Two of these hold the ends of a pair of guide rods, on which a slide carries a plate through a washer. They also bear a frame with the motors.

Datum: centre of the footprint on the floor, z up, y across the rods.
- Rods: 8 mm h6, 206 mm long, at y ±17, z 28. They must not turn or creep.
- The floor has 4.5 mm holes at y ±7. The frame's underside lies at z 43, with the same holes.
- The slide is 44 mm long and needs at least 135 mm of free travel between the supports, which also stop it; it arrives with up to 44 N.
- Worst load on one support, from 100 N on the middle of a plate that lies lengthwise, 7 mm from that support's middle with the slide against it: 405 N down on the rod at y -17 and 309 N up on the other.
- Occasional splashes of buffer.
- 2,000 a year.

The rods must lie parallel, so both holes are reamed in one set-up to 8.02 mm. The body is a plain block sawn from 12 x 50 mm aluminium bar, faced to 43 mm and anodised. Two supports of 12 mm leave 206 - 24 - 44 = 138 mm of travel.

The 50 mm width leaves 4 mm of metal outside each rod hole and gives a broad foot. The rod forces tip the block about its front edge with 309 x 42 - 405 x 8 = 9,738 N mm. The rear floor screw then takes about 230 N, little for an M4 thread 9 mm deep.

The same threads are in the top for the frame. They lie between the rods, so they miss the rod holes. Above each rod an M4 hole from the top takes a set screw, which holds the rod against turning and creeping.

The model, in build123d:

```python
"""Rod support."""

from build123d import *

RIM = 24
BASE_T = 2
THICK = 3
FLOOR = RIM + BASE_T
CARRIER_Z = 44
SLIDE = (44, 60, 20)
ROD_D = 8
ROD_FIT = 0.02
ROD_SPAN = 34
ROD_Z = CARRIER_Z + SLIDE[2] / 2
FRAME_Z, SUPPORT_T, SUPPORT_W, SUPPORT_SCREWS = 69, 12, 50, [(0, -7), (0, 7)]
THREAD_PITCH = {3: 0.5, 4: 0.7, 6: 1, 8: 1.25}
TAP_DRILL = {3: 2.5, 4: 3.3, 6: 5, 8: 6.8}
TAP_DEPTH = {"plastic": 8.5, "manifold": 7, "nut": 7.5, "arm": 9.5, "flag": 5.5, "belt": 5.5, "idler": 6.5, "support": 9, "strip": 5.5}
UP, DOWN = (Align.CENTER, Align.CENTER, Align.MIN), (Align.CENTER, Align.CENTER, Align.MAX)
FLIP = Rot(180, 0, 0)


def pair(span):
    return -span / 2, span / 2


def holes(plane, points, d, depth=None):
    """Cuts holes into the piece from the plane: to a depth, or through a sheet."""
    with Locations(plane), Locations(*points):
        Cylinder(d / 2, depth or 4 * THICK, align=DOWN if depth else Align.CENTER, mode=Mode.SUBTRACT)


def tapped(plane, points, d, depth):
    """Cuts blind threads, drilled three pitches deeper."""
    holes(plane, points, d, depth)
    holes(plane, points, TAP_DRILL[d], depth + 3 * THREAD_PITCH[d])


height = FRAME_Z - FLOOR
with BuildPart() as part:
    Box(SUPPORT_T, SUPPORT_W, height, align=UP)
    holes(Plane.YZ.offset(SUPPORT_T / 2), [(y, ROD_Z - FLOOR) for y in pair(ROD_SPAN)], ROD_D + ROD_FIT, SUPPORT_T)
    holes(Plane.XY.offset(height), [(0, y) for y in pair(ROD_SPAN)], 4, FRAME_Z - ROD_Z)
    for face in (Plane.XY.offset(height), Plane(FLIP)):
        tapped(face, SUPPORT_SCREWS, 4, TAP_DEPTH["support"])

result = part.part
```
